- Guides the slider of a belt tensioner on a tracked robot's right side.
- Datum: x down the sliding direction, z up from the sliding face, y outward from the roller's middle plane; mm.
- Hull wall at y = -39, with M6 threads at x 22, 62 and 102, z -26.
- The slider passes through the sliding face with two 10 mm pins, 48 apart. The lower one travels from x 67 to 177, and neither may run out.
- Below hangs the roller's fork, 52 wide at its top, z = -4.1, and 58 wide from z = -5.6 down.
- An M8 adjusting screw runs along x at z +14; its head pulls at the lower end.
- Load: 450 N upward from the fork on the slideway's underside, 250 N along the screw.
- Free outward to y = 70.
- Mud, water; one a year.

Sheet steel can be wall bracket, slideway and screw anchor in one piece, so this is 4 mm S235, laser-cut, folded and zinc plated.

The inner leg is 38 mm deep and bolts flat to the hull. The 450 N acts 37 mm from its middle, which makes 17 N m, spread along a leg 190 mm long. An 18 mm lip stiffens the outer edge and clears the fork by 2 mm.

One slot takes both pins, which keeps the roller square. It is 10.3 mm wide and 168.3 mm long, and its ends stop the pins at both ends of the travel.

At the lower end a tongue folds up, with an 8.3 mm hole for the screw at +14. Its root is 52 mm wide: 250 N at 16 mm from the sheet's middle gives 29 MPa there. Above the screw's height it narrows to 24 mm.

The model, in CadQuery:

```python
"""Right guide."""

import cadquery as cq

GUIDE_L = 200
GUIDE_T = 4
GUIDE_LEG = 38
GUIDE_LIP = 18
GUIDE_IN, GUIDE_OUT, GUIDE_END, GUIDE_BOLTS, GUIDE_BOLT_DROP = -39, 35, (26, 12), (22, 62, 102), 26  # across: from the track's middle plane
ROLLER_ALONG = 149
SLACK = 82
TIGHTEN = 28
ADJUSTER_RISE = 14
POST_NECK = 10
FORK_PIN = 48
CLEAR = {3: 3.4, 4: 4.5, 5: 5.5, 6: 6.6, 8: 9}


def make_right_guide():
    t, (root, tip), knee, top = GUIDE_T, GUIDE_END, ADJUSTER_RISE, ADJUSTER_RISE + 12

    # end plate, bent up from the web
    end = (
        cq.Workplane("XZ")
        .polyline([
            (GUIDE_L - 2 * t - 2, -t), (GUIDE_L, -t), (GUIDE_L, top),
            (GUIDE_L - t, top), (GUIDE_L - t, 0), (GUIDE_L - 2 * t - 2, 0),
        ])
        .close()
        .extrude(root, both=True)
    )
    end = end.edges("|Y").edges(cq.selectors.NearestToPointSelector((GUIDE_L - t, 0, 0))).fillet(t)
    end = end.edges("|Y and >X and <Z").fillet(2 * t)
    end = end.intersect(
        cq.Workplane("YZ")
        .polyline([(-root, -t), (root, -t), (root, knee), (tip, top), (-tip, top), (-root, knee)])
        .close()
        .extrude(GUIDE_L)
    )

    # channel with a lip and a leg, one thickness as inner radius
    channel = (
        cq.Workplane("YZ")
        .polyline([
            (GUIDE_OUT, -GUIDE_LIP), (GUIDE_OUT, 0), (GUIDE_IN, 0), (GUIDE_IN, -GUIDE_LEG),
            (GUIDE_IN + t, -GUIDE_LEG), (GUIDE_IN + t, -t), (GUIDE_OUT - t, -t), (GUIDE_OUT - t, -GUIDE_LIP),
        ])
        .close()
        .extrude(GUIDE_L - 2 * t)
    )
    channel = channel.edges("|X").edges(">>Z[-2]").fillet(t)
    channel = channel.edges("|X").edges(">Z").fillet(2 * t)

    # slot for the roller post and the fork pin
    half = POST_NECK / 2 + 0.15
    x0, x1 = ROLLER_ALONG - SLACK - FORK_PIN - half, ROLLER_ALONG + TIGHTEN + half
    slot = cq.Workplane("XY").center((x0 + x1) / 2, 0).slot2D(x1 - x0, 2 * half).extrude(-t)

    bolts = (
        cq.Workplane("XZ")
        .workplane(offset=-GUIDE_IN)
        .pushPoints([(x, -GUIDE_BOLT_DROP) for x in GUIDE_BOLTS])
        .circle(CLEAR[6] / 2)
        .extrude(-t)
    )
    adjuster = (
        cq.Workplane("YZ")
        .workplane(offset=GUIDE_L)
        .center(0, ADJUSTER_RISE)
        .circle(8.3 / 2)
        .extrude(-t)
    )
    return channel.union(end).cut(slot).cut(bolts).cut(adjuster)


result = make_right_guide()
```
